Two small servo motors in a robot's forearm each drive a parallel pinion shaft 24 mm away, at a ratio of 1 : 1. One gear design has to serve all four shafts. Each shaft is 8 mm thick with a 2 mm parallel key. Measured from a stop face, it ends at 24.5 mm with an M4 thread, for a screw with a 12 mm washer. On the motors the stop is a 12 mm shoulder. On the pinion shafts it is a bearing's inner ring of 10 mm bore, which the gear must clamp. The meshing zone lies 17 to 25 mm from the stop. On the pinion shafts the first 10 mm pass through a fixed ring of 21 mm bore. Torque peaks at 1.2 N m and speed at 6,000 rpm, both ways, in oil. With four per robot, 1,600 are needed a year.

Equal gears on 24 mm centres can have 24 teeth of module 1, 26 mm over the tips. At 1.2 N m a tooth carries 100 N. Over a width of 8 mm that is under 40 MPa at the root, so wear matters more than strength, and the gear is case-hardened 16MnCr5. The teeth are thinned by 0.03 mm for play.

The teeth sit at one end of a 25 mm hub. On motor and pinion shaft the hub points opposite ways, and both sets of teeth still land in the same 8 mm. The shaft ends 0.5 mm short, so the end screw pulls the hub against its stop.

The hub is 15 mm thick. It clears the 21 mm ring by 3 mm, leaves 2.5 mm over the keyway, and lies below the 21.5 mm root circle, so the hob can run out. It tapers to 12.6 mm at the end, which still bears on the bearing's inner ring. The gear is turned, broached, hobbed and hardened; the bore is ground last.

CAD program (CadQuery, mm):

```python
"""Wrist gear, drawn from its toothed end at z = 0; the hub's end at z = 25 meets the stop face."""

import math
import cadquery as cq

SHAFT, KEY = 8, 2  # the motor's shaft diameter and the width of its key
MODULE, TEETH, WIDTH = 1, 24, 8
BACKLASH = 0.03  # what each tooth is thinned by
PINION_BEARINGS = (-106, -57)
WRIST_GEAR_X = -131
WRIST_GEAR_L = PINION_BEARINGS[0] - WRIST_GEAR_X


def polar(radius, angle):
    return (radius * math.cos(math.radians(angle)), radius * math.sin(math.radians(angle)))


def turned(profile):
    """A solid turned about z from its (diameter, z) corners."""
    return cq.Workplane("XZ").polyline([(d / 2, z) for d, z in profile]).close().revolve(360, (0, 0), (0, 1))


def flank():
    """Radius and half angle along an involute flank of 20 degrees: the root, then five points from the involute's start to the tip."""
    pitch, pressure = MODULE * TEETH / 2, math.radians(20)
    base, root, tip = pitch * math.cos(pressure), pitch - 1.25 * MODULE, pitch + MODULE
    involute = lambda angle: math.tan(angle) - angle
    half = (math.pi * MODULE / 2 - BACKLASH) / (2 * pitch) + involute(pressure)
    return [(r, math.degrees(half - involute(math.acos(min(base / r, 1))))) for r in [root, base, (base + pitch) / 2, pitch, (pitch + tip) / 2, tip]]


def toothed():
    """A spur gear's teeth and core; one tooth is centred on the x axis."""
    side, step = flank(), 360 / TEETH
    profile = cq.Workplane("XY")
    for k in range(TEETH):
        rising, falling = ([polar(r, k * step + way * a) for r, a in side] for way in (-1, 1))
        profile = profile.lineTo(*rising[0]) if k else profile.moveTo(*rising[0])
        profile = (
            profile.lineTo(*rising[1])
            .threePointArc(rising[2], rising[3])
            .threePointArc(rising[4], rising[5])
            .lineTo(*falling[5])
            .threePointArc(falling[4], falling[3])
            .threePointArc(falling[2], falling[1])
            .lineTo(*falling[0])
        )
    return profile.close().extrude(WIDTH)


hub = turned([(0, WIDTH), (15, WIDTH), (15, WRIST_GEAR_L - 2), (12.6, WRIST_GEAR_L), (0, WRIST_GEAR_L)])
bore = turned([(0, 0), (SHAFT + 0.6, 0), (SHAFT, 0.3), (SHAFT, WRIST_GEAR_L - 0.3), (SHAFT + 0.6, WRIST_GEAR_L), (0, WRIST_GEAR_L)])

# the keyway for the shaft's parallel key (DIN 6885), toward +x
keyway = cq.Workplane("XY").box(SHAFT / 2 + 0.4 * KEY + 0.2, KEY, WRIST_GEAR_L, centered=(False, True, False))

result = toothed().union(hub).cut(bore).cut(keyway)
```
